Each drive wheel of our transport robot hangs on a swinging arm, and the arm turns on a steel pin. You are designing what holds that pin.

It stands between the base plate (6 mm) and the top plate (4 mm), which are 146 mm apart. Both are aluminium and can be screwed through from outside. The pin is 20 mm in diameter and lies level, across the robot, 44 mm above the base plate. It is a press fit and sticks out toward the wheel, where the arm sits against your part's outer face.

The wheel's load, up to 350 N, acts 60 mm outside that face. In a turn, 200 N acts sideways at the floor, 75 mm below the pin and 150 mm ahead of it. A spring 80 mm ahead of the pin and a bump stop 150 mm ahead of it, both 18 mm outside your part's face, hold the arm down against the wheel's load, and push up on an 8 mm steel bridge. It lies on the top plate, and the screws into your part's upper end hold it too. The pin must stay within 0.2 degrees of square to the direction of travel, or the tyres scrub. Two per robot, 200 a year.

About the middle of a 40 mm grip, 20 mm inside the face, the pin brings in 350 x 80 + 200 x 75 = 43 N m of tilt and 200 x 150 = 30 N m of twist, together 52 N m at most: the spring's push on the arm lessens the tilt, and I leave it out. How long it is gripped decides the pressure in its hole: over 40 mm it is 6 x 52 000 / (20 x 40²) + 350 / (20 x 40) = 10 MPa, while a 10 mm plate would see 146 MPa. So I use a solid 40 mm square post of 6061 aluminium.

It is sawn from bar. The pin's hole is reamed and both ends are milled in one set-up, so the hole is true to the ends. The hole's mouth is chamfered for pressing in.

Each end has four M6 threads, 16 mm deep, on a 24 mm square. The upper ones also hold the bridge. If the spring alone bears the wheel's load, it pushes up with 350 x 150 / 80 = 656 N, 80 mm ahead of the post's middle and 38 mm outside it. The outer front screw is pulled most, with 656 x 80 / (2 x 24) + 656 x 38 / (2 x 24) + 656 / 4 = 1.8 kN, about a seventh of what an M6 of class 8.8 bears. Screws alone would let the post twist by their clearance, about a degree. Two 5 mm dowels in the foot, 28 mm apart, prevent that: 0.03 mm of play in the base plate allows only 0.06 degrees. Their seats are 8 mm deep.

The model, in CadQuery:

```python
"""Pivot post."""

import cadquery as cq

RIM_Z = 181
BASE_Z, BASE_T = 25, 6
FLOOR_Z = BASE_Z + BASE_T
FRAME_T = 4
TOP_Z = RIM_Z - FRAME_T
WHEEL_D = 150
AXLE_Z = WHEEL_D / 2
PIN_D = 20
PIVOT_SQ, PIVOT_H, PIVOT_BOLTS, PIVOT_THREAD = 40, TOP_Z - FLOOR_Z, 24, 16  # the post between base plate and top plate
DOWEL_D, DOWEL_L, DOWEL_OUT, DOWELS_APART = 5, 12, 4, 28  # ISO 2338


def turned(*profile):
    """A round piece from its (diameter, height) corners."""
    return (
        cq.Workplane("XZ")
        .polyline([(d / 2, z) for d, z in profile])
        .close()
        .revolve(360, (0, 0), (0, 1))
    )


def tapped_hole(d, pitch, deep):
    """A blind thread going down from z = 0, with the core drill's run-out."""
    core, end = round(d - pitch, 1), deep + 3 * pitch
    return turned((0, 0), (d, 0), (d, -deep), (core, -deep), (core, -end), (0, -end - 0.3 * core))


DOWEL_SEAT = (DOWEL_D - 0.02, DOWEL_D - 0.2, DOWEL_L - DOWEL_OUT)  # reamed, drilled, deep

thread, (reamed, drilled, deep) = tapped_hole(6, 1, PIVOT_THREAD), DOWEL_SEAT
seat = turned((0, 0), (reamed, 0), (reamed, deep), (drilled, deep), (0, deep + 0.3 * drilled))
threads = (
    cq.Workplane("XY")
    .rarray(PIVOT_BOLTS, PIVOT_BOLTS, 2, 2)
    .eachpoint(lambda loc: thread.val().moved(loc))
)

post = (
    cq.Workplane("XY")
    .box(PIVOT_SQ, PIVOT_SQ, PIVOT_H, centered=(True, True, False))
    .faces("<Y")
    .workplane(origin=(0, -PIVOT_SQ / 2, AXLE_Z - FLOOR_Z))  # the pin is pressed in from this side
    .cskHole(PIN_D, PIN_D + 1, 90)
    .cut(threads.rotate((0, 0, 0), (1, 0, 0), 180))
    .cut(threads.translate((0, 0, PIVOT_H)))
)
for x in (-DOWELS_APART / 2, DOWELS_APART / 2):  # the dowels set the wheel straight
    post = post.cut(seat.translate((x, 0, 0)))

result = post
```
